We need a part to shut the lid of an outdoor cable connector and press its gasket onto the rim.

It goes round a 9.4 mm bush on the hinge pin, between lid cheeks 18.9 mm apart. The lid's web passes 7.2 mm from the pin's axis. Measure angles about that axis, from straight outward, away from the connector, toward its mouth.

- **Housing:** near the right cheek, seen into the mouth with the hinge on top, a flat seat faces the pin, 6.5 mm from its axis at 103 degrees. It runs from 7 to 11 mm inward, where the connector's wall begins.
- **Lid:** the other cheek has a radial slot, 5 × 1.5 mm, centred 10.4 mm from the axis, at 130 degrees with the lid shut.

The lid opens 120 degrees and must last 50,000 openings. Its tip is 83 mm from the pin, measured across the mouth, and should need 2 to 8 N, but put life before force. Yearly quantity: 100,000.

Torque has to last through 120 degrees in 18.9 mm of width, so this is a torsion spring with as many turns as fit. Thirteen turns of 1.3 mm wire take 18.5 mm; another would not go in. The wire is 301 stainless, for the weather, and is coiled to shape.

On an 11.7 mm mean diameter the rate is about 0.96 N mm per degree. Wound up by 150 degrees when shut, less play, it gives about 130 N mm: 130 / 83 = 1.6 N at the tip. Fully open it gives about 250 N mm, or 3 N, and the wire sees 1.09 × 32 × 250 / (π × 1.3³) = 1,260 MPa.

Reaching 2 N shut would add 35 N mm throughout and raise that to about 1,440 MPa. I keep the life and accept the lighter start.

Opening winds the coil tighter, and it still clears the bush. A straight 10.5 mm leg bears on the housing's seat. The other bends outward, then sideways into the lid's slot.

The part in build123d (millimetres):

```python
"""Lid spring."""

from math import cos, radians, sin
from build123d import *

LID_POSE = 77
WIRE = 1.3
COIL_R = 5.85
COIL_PITCH = 1.32
COIL_TURNS = 13
FIXED_LEG, LEG_LEAN, LID_LEG, KNEE, HOOK_R = 10.5, 13, 2, 59, 2.8
SLOT_ANGLE = 130
COIL_ANGLE = 360 * COIL_TURNS + LEG_LEAN + KNEE - SLOT_ANGLE
COIL_X = COIL_PITCH * (COIL_ANGLE + LID_POSE) / 720


def polar(r, angle):
    return Vector(r * cos(radians(angle)), r * sin(radians(angle)))


def spring_path():
    """Fixed leg, coil along +z, and a leg that turns outward and hooks into the lid's cheek, wound as the lid holds them when 77 degrees open: 227 degrees tighter than free.

    The z axis is the pin's, and +x points to the brief's 103 degrees.
    """
    turn = COIL_ANGLE + LID_POSE
    rise = Vector(0, 0, 2 * COIL_X)
    leave, way, out = polar(COIL_R, turn) + rise, polar(1, turn + 90), polar(1, turn + 90 - KNEE)
    knee = leave + way * LID_LEG
    hook = knee + polar(HOOK_R, turn) - polar(HOOK_R, turn - KNEE)
    with BuildLine() as path:
        Line((COIL_R, -FIXED_LEG), (COIL_R, 0))
        Helix(COIL_PITCH, rise.Z, COIL_R)
        Line(leave, knee)
        TangentArc(knee, hook, tangent=way)
        TangentArc(hook, hook + (out + (0, 0, 1)) * HOOK_R, tangent=out)
    return path.wire()


path = spring_path()
with BuildPart() as spring:
    with BuildSketch(Plane(path @ 0, z_dir=path % 0)):
        Circle(WIRE / 2)
    sweep(path=path)

result = spring.part
```
